- Leads sound from a port in a robot's ear to a microphone, and keeps out sound from inside the shell, where a loudspeaker plays.
- Datum: the sound hole's axis, with Z 0 on the circuit board's face.
- Board: 0.6 mm sound hole. It must not be bent by the seal.
- Ear: a round seat 4.4 mm across, opening at Z 0.6. A dust mesh closes its end at Z 1.2, and behind the mesh is a 1.3 mm port.
- The seal goes into the ear first. The ear is then turned over and closed onto the board, so the seal must stay in by itself.
- Dry indoors, closed for years.
- 40,000 a year, two per robot.

The gap from board to mesh is 1.2 mm. A free height of 1.5 mm gives a 20 percent squeeze. Silicone suits this, because it is soft and keeps its spring under long compression.

The back half is a plain 4.7 mm disc. It is 0.15 mm a side larger than the seat, so it grips when the ear is turned over. The front half tapers to a lip only 0.5 mm wide, which closes round the sound hole with little force on the board.

The bore is 1.6 mm, wider than the port, so the seal does not throttle the sound. It opens to 2.2 mm at the lip, well clear of the 0.6 mm hole even if the parts sit slightly off centre.

The seal is pressed in a shut mould that parts at its flat end face.

The part in CadQuery (millimetres):

```python
"""Microphone seal. Its flat back sits in the ear, and its lip is squeezed onto the board round the sound hole."""

import cadquery as cq

LEAD_IN = 0.3
SEAL_D = 4.7
SEAL_BORE = 1.6
SEAL_LIP = 0.5
SEAL_T = 1.5

bore, rim, shoulder = SEAL_BORE / 2, SEAL_D / 2, SEAL_T / 2

result = (
    cq.Workplane("XZ")
    .polyline([
        (bore + LEAD_IN, 0),
        (bore + LEAD_IN + SEAL_LIP, 0),
        (rim, shoulder),
        (rim, SEAL_T),
        (bore, SEAL_T),
        (bore, shoulder),
    ])
    .close()
    .revolve(360, (0, 0, 0), (0, 1, 0))
)
```
